To set the blade gap of a sheet shear, each end of the bed has to be pushed and pulled by fractions of a millimetre, up to 1.5 either way, and then held against about 400 N of side thrust. The part that does this sits in the corner between an upright's face and the underside of a shelf, and also backs up that shelf, which carries 2.8 kN as far as 135 mm from the upright. The bed's apron stands 3 mm behind the shelf's rear edge, with an M8 thread 15 mm from the upright and 12 below the shelf, and a plain face to push on 25 lower; an 8 mm gusset, centred 30 from the upright, will be welded to the front; quantity 600 a year.

One small block can take both screws and stiffen the shelf's root. It is 12 mm S235, cut by laser, 40 wide and 55 high, and its rear face lies level with the shelf's rear edge, so the apron keeps its 3 mm of room.

The upper hole is 9 mm: an M8 screw passes it and pulls on the apron's thread. The lower one is tapped M8, and its screw pushes on the apron. The thread is 12 mm long, one and a half diameters. Tightened against each other, the two screws lock the setting. Both holes are made after welding, so that they line up with the apron.

As a bracket under the shelf the lug alone would see 2,800 x 135 / (12 x 55² / 6) = 62 N/mm2 at the upright. The two holes, 15 mm out, leave a section modulus of about 4,430 mm3, so there it would see 2,800 x 120 / 4,430 = 76 N/mm2, about a third of the steel's yield strength of 235. Its 40 mm width reaches past the gusset, so the gusset is welded on both sides.

The model, in build123d:

```python
"""Gap lug. x = 0 is the upright's face and z = 0 the shelf's underside; y = 0 is the middle of the thickness, with the apron toward +y."""

from build123d import *

TABLE_Z = 900
POST_IN = 1060
TABLE_T = 6
LOWER_SEAT_T = 7  # thickness of the bed's lower plate where it rests on the shelves
BED_TUBE = 40
LOWER_TOP = TABLE_Z - TABLE_T - BED_TUBE
SHELF_T = 10
SHELF_TOP = LOWER_TOP - LOWER_SEAT_T
SHELF_Z = SHELF_TOP - SHELF_T
GUSSET_H = 55
GAP_LUG_W = 40
GAP_LUG_T = 12
GAP_X = 1045
PULL_Z = 825
PUSH_Z = 800
CLEAR = {6: 6.6, 8: 9, 10: 11, 12: 13.5}


def facing(at, way):
    """A place whose z axis points that way."""
    return Plane(origin=at, x_dir=(0, 1, 0) if way[0] else (1, 0, 0), z_dir=way).location


with BuildPart() as lug:
    Box(GAP_LUG_W, GAP_LUG_T, GUSSET_H, align=(Align.MAX, Align.CENTER, Align.MAX))
    for z, d in ((PULL_Z, CLEAR[8]), (PUSH_Z, 8)):  # the pull screw passes, the push screw is M8
        with Locations(facing((GAP_X - POST_IN, 0, z - SHELF_Z), (0, -1, 0))):
            Hole(d / 2)

result = lug.part
```
